- Closes one end of an actuator's cylinder and backs its return spring.
- Datum: the cylinder's end face; outward is positive.
- Cylinder: 223 bore, 240 outside, with a half-round groove for 650 mm of 3.175 mm key wire at −14.5. Seal by an O-ring of 5 mm cord.
- Spring: 176 outside, 138 inside. It stands 293 long from a seat at −115 and pushes with up to 10.2 kN.
- Piston: its flat rim, 191 to 215.6 across, must stop at −28.6. Total load on the cap is then 30.4 kN.
- A 6 mm air hole in the cylinder wall at −22.5 must stay open to the spring's room, even at that stop.
- An M20 rod passes along the axis for assembly; an M24 plug with an O-ring then closes the hole.
- Room: 270 beyond the face, plug head included.
- Outdoors; 1,000 a year.

A deep round cup with draft suits a gravity die, and 1,000 a year pay for one. The material is A356, turned at the spigot and boss and powder coated.

- The spring's length puts the floor at 178. A cast ring, 134 across and 22 high, centres the coil with 2 mm to spare all round.
- The wall is about 10 mm, between a 215 to 206 outside and a 198 to 186 inside.
- The 222.8 spigot is 28.6 long, so its end is the piston's stop. Its 214.6 groove squeezes the 5 mm cord to 4.2.
- The spigot's last 9 mm are relieved to 217, and four notches cut its end. Air so gets from the hole to the spring's room with the piston at rest there.
- The half groove for the wire takes the 30.4 kN. Over about 650 mm of wire this is 15 MPa of shear, and no bolts are needed.
- The M24 thread's 21 mm core lets the M20 rod through.

The part in FreeCAD (millimetres):

```python
"""Cap."""

import math
import FreeCAD as App
import Part
from FreeCAD import Vector

BARREL_D = 240
BODY_HALF = 228
MOUTH_D = 223  # the ends are wider than a piston's O-ring, which so passes key groove, key entry and vent untouched
KEY_X = 213.5
KEY_GROOVE_D = 3.4
MODULE = 6
TEETH = 16
PITCH_R = MODULE * TEETH / 2
QUARTER_TURN, OVERTRAVEL = 90, 3  # the pinion runs on past closed and past open, so that the valve's seat or a stop block sets its ends
SWING = QUARTER_TURN + 2 * OVERTRAVEL
STROKE = PITCH_R * math.radians(SWING)
PISTON_X = 85  # stop pad to pinion, with the pistons together
PISTON_LENGTH = 34
RING_GROOVE_W = 5.7
CAST_DRAFT = 1
CAP_FLANGE_T, CAP_FLANGE_ROUND, CAP_BLEND = 12, 6, 6
CAP_ROOT_D, CAP_NOSE_D, CAP_NOSE_Z, CAP_NOSE_ROUND = 215, 206, 190, 14
CAP_DOME_Z, CAP_BOSS_D, CAP_LENGTH = 205, 48, 208
CAP_SPIGOT_D = MOUTH_D - 0.2
CAP_SPIGOT = BODY_HALF - (PISTON_X + PISTON_LENGTH + STROKE)  # its end is the piston's outer stop
CAP_RELIEF = (217, 9)  # diameter and length of the spigot's end, which leaves the vent's air a way round to the notches
CAP_LEAD = 1  # chamfer on the spigot's end and on its step
CAP_GROOVE_D = 214.6
CAP_GROOVE_Z = -9.5
CAP_KEY_Z = KEY_X - BODY_HALF
CAP_MOUTH_D, CAP_FLOOR_D, CAP_FLOOR_Z, CAP_FLOOR_ROUND = 198, 186, 178, 3
CAP_HOLLOW = (56, 188)  # inner diameter and depth of the hollow inside the spring seat
CAP_PILOT = (134, 22, 5)  # diameter, height and crest width of the ring that centres the spring
CAP_PILOT_DRAFT, CAP_PILOT_ROUND = 3, 2
CAP_NOTCH = (16, 8.5, 4)  # width, depth and number of the air notches
BOLT_THREAD = (24, 3, 21)  # its core passes the M20 retractor rod
BOLT_RING_SEAT = (32, 2.3)

ORIGIN, AXIS = Vector(0, 0, 0), Vector(0, 0, 1)


def tan(degrees):
    return math.tan(math.radians(degrees))


def at(point):
    """The point (r, z) on the XZ plane."""
    return Vector(point[0], 0, point[1])


def line(start, end):
    return Part.LineSegment(start, end).toShape()


def arc(start, middle, end):
    return Part.Arc(start, middle, end).toShape()


def revolved(edges):
    return Part.Face(Part.Wire(edges)).revolve(ORIGIN, AXIS, 360)


def revolved_polygon(points):
    return revolved(Part.makePolygon([at(p) for p in [*points, points[0]]]).Edges)


def corner_round(before, corner, after, radius):
    """Start, middle and end of the arc that rounds a corner between two lines."""
    back, ahead = (before - corner).normalize(), (after - corner).normalize()
    half = back.getAngle(ahead) / 2
    trim = radius / math.tan(half)
    middle = corner + (back + ahead).normalize() * (radius / math.sin(half) - radius)
    return corner + back * trim, middle, corner + ahead * trim


def dome_round(corner, other, radius, centre, dome_r, reach):
    """Points on the line, between and on the dome of the arc that rounds their corner; reach is from the dome's centre to the arc's."""
    side = (other - corner).normalize()
    normal = Vector(side.z, 0, -side.x)
    start = corner + normal * radius
    offset = start - centre
    along = offset.dot(side)
    shift = math.copysign(math.sqrt(along**2 - offset.dot(offset) + reach**2), along) - along
    middle = start + side * shift
    return (middle - normal * radius,
            middle + (corner - middle).normalize() * radius,
            centre + (middle - centre) * (dome_r / reach))


def cap_casting():
    """The cap as it is cast."""
    spigot, flange = CAP_SPIGOT_D / 2, BARREL_D / 2
    boss, (narrow, hollow) = CAP_BOSS_D / 2, CAP_HOLLOW
    root, rim, nose = (CAP_ROOT_D / 2, CAP_FLANGE_T), (flange - CAP_FLANGE_T * tan(2 * CAST_DRAFT), CAP_FLANGE_T), (CAP_NOSE_D / 2, CAP_NOSE_Z)
    dome_r = ((nose[0] ** 2 - boss**2) / (CAP_DOME_Z - CAP_NOSE_Z) + CAP_DOME_Z - CAP_NOSE_Z) / 2
    (pilot_d, height, crest), slope = CAP_PILOT, tan(CAP_PILOT_DRAFT)
    tip = pilot_d / 2 - height * slope
    pilot = [(tip - crest, CAP_FLOOR_Z - height), (tip, CAP_FLOOR_Z - height), (pilot_d / 2, CAP_FLOOR_Z)]
    well = [(narrow / 2 - 3, CAP_FLOOR_Z), (narrow / 2, hollow), (tip - crest - height * slope, hollow - 4)]
    corner = (CAP_FLOOR_D / 2, CAP_FLOOR_Z)
    points = [(boss, CAP_DOME_Z), (boss - (CAP_LENGTH - CAP_DOME_Z) * tan(10), CAP_LENGTH), (0, CAP_LENGTH), (0, CAP_FLOOR_Z), *well, *pilot, corner,
              (CAP_MOUTH_D / 2, -CAP_SPIGOT), (spigot, -CAP_SPIGOT), (spigot, 0), (flange, 0), rim, root, nose]
    radii = {rim: CAP_FLANGE_ROUND, root: CAP_BLEND, corner: CAP_FLOOR_ROUND}
    radii.update(dict.fromkeys(well, CAP_FLOOR_ROUND))
    radii.update(dict.fromkeys(pilot, CAP_PILOT_ROUND))

    # the dome, from the nose to the boss
    chord = at(points[0]) - at(nose)
    up = Vector(chord.z, 0, -chord.x).normalize()
    centre = (at(points[0]) + at(nose)) * 0.5 - up * math.sqrt(dome_r**2 - (chord.Length / 2) ** 2)
    boss_round = dome_round(at(points[0]), at(points[1]), 2, centre, dome_r, dome_r + 2)
    nose_round = dome_round(at(nose), at(root), CAP_NOSE_ROUND, centre, dome_r, dome_r - CAP_NOSE_ROUND)

    edges, end = [], boss_round[0]
    for before, point, after in zip(points, points[1:], points[2:]):
        if point in radii:
            start, middle, stop = corner_round(at(before), at(point), at(after), radii[point])
            edges += [line(end, start), arc(start, middle, stop)]
        else:
            stop = at(point)
            edges.append(line(end, stop))
        end = stop
    edges += [line(end, nose_round[0]), arc(*nose_round),
              arc(nose_round[2], centre + up * dome_r, boss_round[2]), arc(*reversed(boss_round))]
    casting = revolved(edges)

    width, depth, count = CAP_NOTCH
    sections = []
    for z, grow in ((depth - CAP_SPIGOT, 0), (-CAP_SPIGOT, depth * tan(10))):
        x, y = 1.5 * width + grow, width / 2 + grow
        sections.append(Part.makePolygon([Vector(spigot - x, -y, z), Vector(spigot + x, -y, z), Vector(spigot + x, y, z),
                                          Vector(spigot - x, y, z), Vector(spigot - x, -y, z)]))
    notch = Part.makeLoft(sections, True, True)
    return casting.cut([notch.rotated(ORIGIN, AXIS, i * 360 / count) for i in range(count)])


def spigot_outline():
    """The spigot's turned end as (r, z), from its tip to its full diameter."""
    r, relief, step = CAP_SPIGOT_D / 2, CAP_RELIEF[0] / 2, CAP_RELIEF[1] - CAP_SPIGOT
    return [(relief - CAP_LEAD, -CAP_SPIGOT), (relief, CAP_LEAD - CAP_SPIGOT), (relief, step), (r - CAP_LEAD, step), (r, step + CAP_LEAD)]


cap = cap_casting()

outline, outside = spigot_outline(), BARREL_D / 2
cap = cap.cut(revolved_polygon([*outline, (outside, outline[-1][1]), (outside, -CAP_SPIGOT)]))
groove_r, groove_top = CAP_GROOVE_D / 2, CAP_GROOVE_Z + RING_GROOVE_W
cap = cap.cut(revolved_polygon([(groove_r, CAP_GROOVE_Z), (outside, CAP_GROOVE_Z), (outside, groove_top), (groove_r, groove_top)]))
cap = cap.cut(Part.makeTorus(MOUTH_D / 2, KEY_GROOVE_D / 2, Vector(0, 0, CAP_KEY_Z)))

cap = cap.cut(Part.makeCylinder(BOLT_THREAD[0] / 2, CAP_LENGTH))
cap = cap.cut(Part.makeCylinder(BOLT_RING_SEAT[0] / 2, BOLT_RING_SEAT[1], Vector(0, 0, CAP_LENGTH - BOLT_RING_SEAT[1])))

result = cap
Part.show(result)
```
